Inside a small aircraft's fuselage, two upright panels carry the tubes that hold the wings. One cross frame just behind the main tube must tie these panels to the deck above and the skin below.

Datum: x from the centreline, y aft from the nose, z up from the ground, in mm.

- Side panels: 3 thick, centred at x ±72.5, from z 196 to 234. They are already in place, so the frame comes up from below.
- Deck: underside at z 234.
- Fuselage outside at this station: half width 101.5, belly z 160.5; skin 1.15 thick, bonded.
- From about z 196 up, the skin swells outward into the wing's root and is open there, so the frame can be bonded to it only below that.
- A strip 22 wide and 1 thick laps the belly's seam inside the skin.
- Along the aircraft, the frame's front face must clear the tube, whose rear is at y 530.1.
- Worst load: 185 N upward from each side panel.
- Quantity: 120 a year. Dry, -10 to 45 °C.

This is a flat piece that works in its own plane and is bonded along its top, its curved edge and its slots, so 3 mm aircraft plywood, laser-cut, suits it. It glues well and needs no tool.

Two slots, 3.2 mm wide and open at the top, let the frame rise over the side panels. They run down to z 195.9, so the whole 38 mm height of each panel is bonded. If this frame took all of a panel's 185 N, the two slot walls would share it: 185 / (2 × 38 × 3) = 0.8 MPa in the glue.

The top is flat at z 234 for the deck. Up to about z 196 the curved edge stands 1.3 mm inside the fuselage's outer surface, which leaves 0.15 mm for glue. Above that it runs on along the same curve, but at the wing's root there is no skin to glue it to. A notch 22.2 mm wide clears the seam strip.

A window of 110 x 26 mm lightens the middle. It leaves almost 16 mm of wood beside each slot and just under 10 mm above the notch. The narrowest place is about 4.5 mm, between the window's lower corners and the curved edge, where the skin backs the wood.

The part in build123d (millimetres):

```python
"""Spar frame, lying flat: its x and y are the aircraft's x and z, and z = 0 is the middle of its thickness."""

import math
from bisect import bisect
from functools import cache
from build123d import *

HEIGHT = 355
WALL = 1.15
BOND = 0.15
PLAY = 0.2
PLY = 3
POD = [(0, 0, 206, 206, 206, 0), (4, 9, 200, 212, 206, 0), (16, 20, 195, 220, 206, 0), (50, 41, 190, 241, 207, 0.01),
       (126, 74, 182, 280, 209, 0.04), (226, 96, 173, 319, 212, 0.07), (346, 106, 166, 347, 214, 0.08),
       (466, 105, 162, HEIGHT - 1, 215, 0.08), (566, 99, 160, 344, 213, 0.08), (686, 85, 160, 320, 210, 0.09),
       (836, 64, 162, 280, 206, 0.09), (996, 42, 165, 248, 202, 0.09), (1156, 29, 171, 229, 199, 0.05),
       (1306, 24, 174, 221, 197, 0), (1380, 22.5, 174.5, 219.5, 197, 0), (1432, 22, 175, 219, 197, 0)]
LINED = WALL + BOND  # where pieces bonded into the shell begin
STRIP_W, STRIP_T = 22, 1  # strips that lap the shells' seam from inside
LONGERON_D, LONGERON_Y, LONGERON_Z = 3, (640, 1311), {"upper": (228, 205), "lower": (176, 182)}  # carbon rods along the tail's skin
FLOOR_Z, DECK_Z, TAB, TAB_X = 196, 234, 20, 30
FRAMES = {"nose": (172, 246, [(50, 220, 38, 24)], [(TAB_X, FLOOR_Z)]),
          "battery": (420, 246, [(0, 216, 70, 22), (54, 216, 24, 22), (0, 180, 70, 16)], [(TAB_X, FLOOR_Z), (TAB_X, DECK_Z)]),
          "spar": (530.2, DECK_Z, [(0, 186, 110, 26)], []),
          "wing": (636, None, [(0, 272, 96, 56), (0, 216, 130, 22), (0, 179, 64, 18)], [(TAB_X, FLOOR_Z), (TAB_X, DECK_Z)]),
          "tail": (1024, None, [(0, 218, 40, 26), (0, 182, 30, 14)], [(0, FLOOR_Z)])}
CHEEK_X, CHEEK_Z, CHEEK_H = 72.5, (FLOOR_Z + DECK_Z) / 2, DECK_Z - FLOOR_Z  # two panels hang the frames from the wing's sleeves


def through(rows, x):
    """The row at x, on smooth curves through the given rows."""
    steps = [b[0] - a[0] for a, b in zip(rows, rows[1:])]
    rates = [[(v - u) / h for u, v in zip(a, b)] for a, b, h in zip(rows, rows[1:], steps)]
    inner = [[(p * k + q * h) / (h + k) for p, q in zip(a, b)] for a, b, h, k in zip(rates, rates[1:], steps, steps[1:])]
    slopes = [rates[0], *inner, rates[-1]]
    k = min(max(bisect([r[0] for r in rows], x) - 1, 0), len(steps) - 1)
    h, t = steps[k], (x - rows[k][0]) / steps[k]
    return [(1 + 2 * t) * (1 - t) ** 2 * a + t * (1 - t) ** 2 * h * p + t * t * (3 - 2 * t) * b + t * t * (t - 1) * h * q
            for a, b, p, q in zip(rows[k], rows[k + 1], slopes[k], slopes[k + 1])]


def spread(a, b, count, power=1):
    """count + 1 values from a to b; a power over 1 crowds them toward a."""
    return [a + (b - a) * (k / count) ** power for k in range(count + 1)]


def outline(points, *corners):
    """A spline through the points, closed by straight lines over the corners."""
    curve = Edge.make_spline([Vector(p) for p in points], parameters=list(range(len(points))))
    return Wire([curve, *Wire.make_polygon([points[-1], *corners, points[0]], close=False).edges()])


@cache
def pod_row(y):
    return through([(math.sqrt(r[0]), *r[1:]) for r in POD], math.sqrt(y))


def pod_point(y, angle, inset=0):
    """The fuselage's skin at station y; angle: degrees up from the port chine."""
    if inset:
        out = pod_normal(y, angle)
        return pod_point(y, angle) - Vector(out.X, 0, out.Z) * (inset / (out.X ** 2 + out.Z ** 2))
    _, half, belly, back, chine, waist = pod_row(y)
    c, s = math.cos(math.radians(angle)), math.sin(math.radians(angle))
    full = 2 + 0.6 * math.sin(math.pi / 2 * min(max((1400 - y) / 550, 0), 1)) ** 2 * (s > 0)
    reach = (abs(c) ** full + abs(s) ** full) ** (-1 / full)
    rise = reach * s * (back - chine if s > 0 else chine - belly)
    return Vector(half * reach * c * (1 - waist * (1 - math.exp(-(rise / half / 0.3) ** 2))), y, chine + rise)


def pod_normal(y, angle):
    along, up = pod_point(y + 0.1, angle) - pod_point(y - 0.1, angle), pod_point(y, angle + 0.5) - pod_point(y, angle - 0.5)
    return along.cross(up).normalized()


def pod_angle(y, z, inset=0):
    low, high = -90, 90
    while high - low > 0.001:
        middle = (low + high) / 2
        low, high = (middle, high) if pod_point(y, middle, inset).Z < z else (low, middle)
    return low


def longeron_point(name, y):
    front, rear = LONGERON_Z[name]
    z, inset = front + (rear - front) * (y - LONGERON_Y[0]) / (LONGERON_Y[1] - LONGERON_Y[0]), LINED + LONGERON_D / 2
    return pod_point(y, pod_angle(y, z, inset), inset)


def longeron_notches(y):
    """The notches in a frame or ring, open toward the skin: x, z, width, height."""
    size = LONGERON_D + 2 * PLAY
    return [(p.X + size, p.Z, 3 * size, size) for p in (longeron_point(name, y) for name in LONGERON_Z)]


name = "spar"

y, top, windows, slots = FRAMES[name]
y = min(y, y + PLY, key=lambda v: pod_row(v)[1])
high = pod_angle(y, top) if top else 88
points = [pod_point(y, a, LINED) for a in spread(high, -180 - high, 48)]
strip, cheek_tab = (0, pod_point(y, -90, LINED).Z, STRIP_W + PLAY, 3 * STRIP_T), (CHEEK_X, CHEEK_Z, PLY + PLAY, TAB + PLAY)
crossings = {"nose": [strip], "battery": [cheek_tab], "spar": [strip, (CHEEK_X, DECK_Z, PLY + PLAY, 2 * CHEEK_H + PLAY)], "wing": [cheek_tab]}
with BuildPart() as part:
    with BuildSketch():
        add(Face(outline([(p.X, min(p.Z, top or p.Z) if 0 < k < 48 else top or p.Z) for k, p in enumerate(points)])))
        for x, z, w, h in windows:
            with Locations(*{(x, z), (-x, z)}):
                RectangleRounded(w, h, min(h / 2 - 1, 12), mode=Mode.SUBTRACT)
        for x, z, w, h in [(x, z + PLY / 2, TAB + PLAY, PLY + PLAY) for x, z in slots] + (crossings.get(name) or longeron_notches(y)):
            with Locations(*{(x, z), (-x, z)}):
                Rectangle(w, h, mode=Mode.SUBTRACT)
    extrude(amount=PLY / 2, both=True)

result = part.part
```
